This plate closes a robot vehicle's chassis and carries the cabinet above. Datum: its centre, x forward, y left, in mm.

- Chassis: 9.5 mm walls at y ±188.5 and bulkheads at x ±235, with M5 threads at (0 and ±170, ±188.5) and (±235, ±110).
- Four cabinet posts at (±300, ±218), each on a foot with two M8 screws 76 apart along x. Worst load on one: 1.6 kN.
- Battery, 450 x 210, lies flat at (0, 145) and slides out to the left; M6 screws at (±236, 178 and 234).
- M4 screws: shells (±406.5, ±175), (±268, ±256); panel (-220, -50, 120, 290; y 25); wheel drive (-137 and 97, -233 and -177); scanner bays, from below (±322, ±45).
- Cable grommets, 50 mm seats: (-285, -60), (150, -128), (285, -60).
- Bonded light band round the edge: inside 835 x 534, corner radius 67.
- 150 a year.

Nearly everything here is a hole in a known place, so I make one flat plate, laser-cut from 7.94 mm S235 and tapped in a jig. The M4 threads' 3.3 mm cores are drilled there too: at under half the plate's thickness they are too small for a clean laser cut. The threads for everything it carries are in the plate itself, so there are no loose nuts to reach inside a closed chassis.

The posts set the thickness. They stand 60 mm outside the bulkhead's face, so 1.6 kN bends the plate with 96 N·m. If only 100 mm of its width works, that is 96,000 / (100 × 7.94² / 6) = 91 MPa, well under the steel's 235. The same thickness gives the M8 screws one diameter of thread.

Three of the chassis screws lie under the battery, so all ten M5 holes are countersunk and the battery can slide across. The outline is 835 x 534 mm with 67 mm corners, to meet the light band. The cut edges are broken on the router, because hands and cables pass them.

CAD program (CadQuery, mm):

```python
"""Top plate. x and y run from its centre, z from the ground: its upper face lies at 232."""

import cadquery as cq

LENGTH, WIDTH, CORNER = 841, 540, 70
SHELL_Z = 232
TOP_T = 7.94
COVER_T = 3
BULKHEAD_X = 235
WALL_Y = 188.5
SIDE_LUG_Y = 206
SIDE_BATTERY_HOLES = (472, 56)
DRIVE_AT = (-20, -205)
DRIVE_HOLES = (234, 56)
TOP_SCREWS = [(x, s * WALL_Y) for x in (-170, 0, 170) for s in (-1, 1)] + [(s * BULKHEAD_X, y) for y in (-110, 110) for s in (-1, 1)]
BAY_SCREWS = [(322, -45), (322, 45)]
GROMMET_D, GROMMETS = 50, [(-285, -60), (150, -128), (285, -60)]
FLANGE = 22
SIDE_FLANGE = (259, 340)
POST_X = 300
POST_Y = 218
POST_HOLES = 76
PANEL_SCREW_Y = 25
PANEL_FEET = (-220, -50, 120, 290)
CLEAR = {2: 2.4, 3: 3.4, 4: 4.5, 5: 5.5, 6: 6.6, 8: 9, 10: 11}
ENDS = (1, -1)  # front and rear


def grid(spacing, at=(0, 0)):
    """Places at the corners of a rectangle; a spacing of 0 gives a pair."""
    xs, ys = (sorted({centre - size / 2, centre + size / 2}) for centre, size in zip(at, spacing))
    return [(x, y) for x in xs for y in ys]


def flange_screws():
    """The screws in one shell's lower or upper flanges."""
    x_end, y_side = LENGTH / 2 - FLANGE + 8, WIDTH / 2 - FLANGE + 8
    return [(x_end, y) for y in (-175, 175)] + [(SIDE_FLANGE[0] + 9, s * y_side) for s in (-1, 1)]


post_holes = [hole for post in grid((2 * POST_X, 2 * POST_Y)) for hole in grid((POST_HOLES, 0), post)]
shell_screws = [(end * x, end * y) for end in ENDS for x, y in flange_screws() + BAY_SCREWS]
panel_screws = [(x, PANEL_SCREW_Y) for x in PANEL_FEET]

result = (
    cq.Workplane("XY", origin=(0, 0, SHELL_Z))
    .rect(LENGTH - 2 * COVER_T, WIDTH - 2 * COVER_T)
    .extrude(-TOP_T)
    .edges("|Z")
    .fillet(CORNER - COVER_T)
    .pushPoints(GROMMETS)
    .hole(GROMMET_D)
    # Holes for ISO 10642 screws.
    .pushPoints(TOP_SCREWS)
    .cskHole(CLEAR[5], 2.24 * 5, 90)
    .pushPoints(post_holes)
    .hole(8)
    .pushPoints(shell_screws)
    .hole(4)
    .pushPoints(panel_screws + grid(DRIVE_HOLES, DRIVE_AT))
    .hole(4)
    .pushPoints(grid(SIDE_BATTERY_HOLES, (0, SIDE_LUG_Y)))
    .hole(6)
)
```
